Under each wing of a drone a small door gives the technician access to a junction board and its plugs, which makes 800 doors a year. Two M3 posts, 26 mm to each side of the datum along the chord, hold it flush with the wing's underside; the board spans 62 mm of chord and lies from 10 mm inboard to 36 mm outboard of the posts, while its plugs and leads reach 32 mm inboard. The foam sheet round the door is cut to suit but ends 47 mm inboard, and the door sees rain and about 1.2 N of suction.

The door must uncover everything from the plugs' leads to the board's outer edge, so it spans 36 mm to each side of the posts. Along the chord it is 68 mm, 3 mm more than the board at each end. That leaves over 10 mm of foam sheet inboard of it.

It is a flat polycarbonate sheet of 1.5 mm with 4 mm corners, cut on a router because a laser would char its edges. Two Ø3.4 holes on its centreline take the screws, so one hex key opens it. Its edges are free for 36 mm, but 245 Pa of suction bends them by only about 0.08 mm, and no further screws are needed.

The outline is symmetrical both ways, so the same piece fits either wing and can't be put on wrongly.

The part in CadQuery (millimetres):

```python
"""Wiring cover."""

import cadquery as cq

PLATE = 1.5
M3_CLEAR = 3.4
WING_BOARD_HOLES = [(-26, -13), (26, -13)]
WIRING_COVER = (68, 72)

result = (
    cq.Workplane("XY")
    .box(*WIRING_COVER, PLATE, centered=(True, True, False))
    .edges("|Z")
    .fillet(4)
    .faces(">Z")
    .workplane(origin=(0, 0, PLATE))
    .pushPoints([(x, 0) for x, _ in WING_BOARD_HOLES])
    .hole(M3_CLEAR)
)
```
